- Closes and protects the lower end of a radio relay that a rover drops onto rock.
- The relay's body is square PVC tube, 45 mm outside with 4 mm corner radii, open at the bottom. Datum: the tube's lower end.
- The relay weighs 0.43 kg and falls 239 mm onto this end, an impact of 1 J.
- Before the drop, relays hang side by side at 51 mm pitch and must not rub.
- The rack's lower guide begins 123 mm above the datum; the part must stay below it.
- The tubes hang in 48 mm square windows in the rack's lower and upper guides, which together span 123 to 244 mm above the datum.
- Water must not get in, and the part is never taken off again.
- Nine relays per rover, 27 a year.

27 a year are too few for a mould, and the part has to survive a fall on rock, so it is printed in PA12 powder, which is tough rather than brittle.

The cap is 48 mm square, which leaves 3 mm between neighbours at 51 mm pitch while they hang straight. It slips over the tube with 0.15 mm on each side for glue. The overlap is 55 mm long, so the joint seals well and the tube's end can't be knocked sideways out of it. The cap is glued on while the tube's upper end is still open; otherwise the trapped air blows channels through the wet glue.

The floor is 3 mm thick. Around the lowest 32 mm, where the cap strikes, the wall is 1.35 mm, and 1.5 mm at the corners; above that a 1.1 mm skirt runs on to the full height of 58 mm, far below the guide. The bottom edges are rounded by 3 mm, so a tilted landing doesn't start on a sharp edge.

In the guides' 48 mm windows, neighbouring caps can still rub. The tube has 1.5 mm of play on each side there, so a leaning relay carries its cap 1.5 + 3 × 123 / 121 = 4.5 mm off centre, and two neighbours need 9.1 mm between them, not 3. No cap cures that, as even bare tubes are only 6 mm apart. The guides' designer is therefore asked to narrow the windows to 45.6 mm along the row, with 4 mm corner radii: each cap then moves 0.3 + 0.6 × 123 / 121 = 0.91 mm. It may also sit 0.15 mm off centre in its glue, so two take up 2 × (0.91 + 0.15) = 2.1 mm. A cap 49 mm square would leave only 2 mm for that; at 48 mm there are 3, so 0.9 mm is to spare. The price is a wall of only 1.35 mm where the cap strikes; drops on rock must show whether that is enough. The two guides must be lined up on a tube as they are bolted, and it is still to be tried whether a dusty relay falls freely through them.

The model, in FreeCAD:

```python
"""Node cap, as it hangs: z = 0 is its underside, 3 mm below the tube's lower end."""

import FreeCAD as App
import Part
from FreeCAD import Vector

NODE_W = 45
NODE_R = 4
CAP_W, CAP_L, CAP_SKIRT = 48, 32, (47.5, 58)
CAP_FLOOR = 3


def slab(z, width, height, radius, thick):
    """A rectangle with round corners, raised from a plane."""
    box = Part.makeBox(width, height, thick, Vector(-width / 2, -height / 2, z))
    corners = [e for e in box.Edges if e.BoundBox.ZLength > thick / 2]
    return box.makeFillet(radius, corners)


def make_node_cap():
    cap = slab(0, CAP_W, CAP_W, NODE_R + 1, CAP_L)
    cap = cap.makeFillet(3, [e for e in cap.Edges if abs(e.CenterOfMass.z) < 0.01])
    skirt = slab(CAP_L, CAP_SKIRT[0], CAP_SKIRT[0], NODE_R + 1, CAP_SKIRT[1] - CAP_L)
    cavity = slab(CAP_FLOOR, NODE_W + 0.3, NODE_W + 0.3, NODE_R, CAP_SKIRT[1])
    return cap.fuse(skirt).cut(cavity).removeSplitter()


result = make_node_cap()
Part.show(result)
```
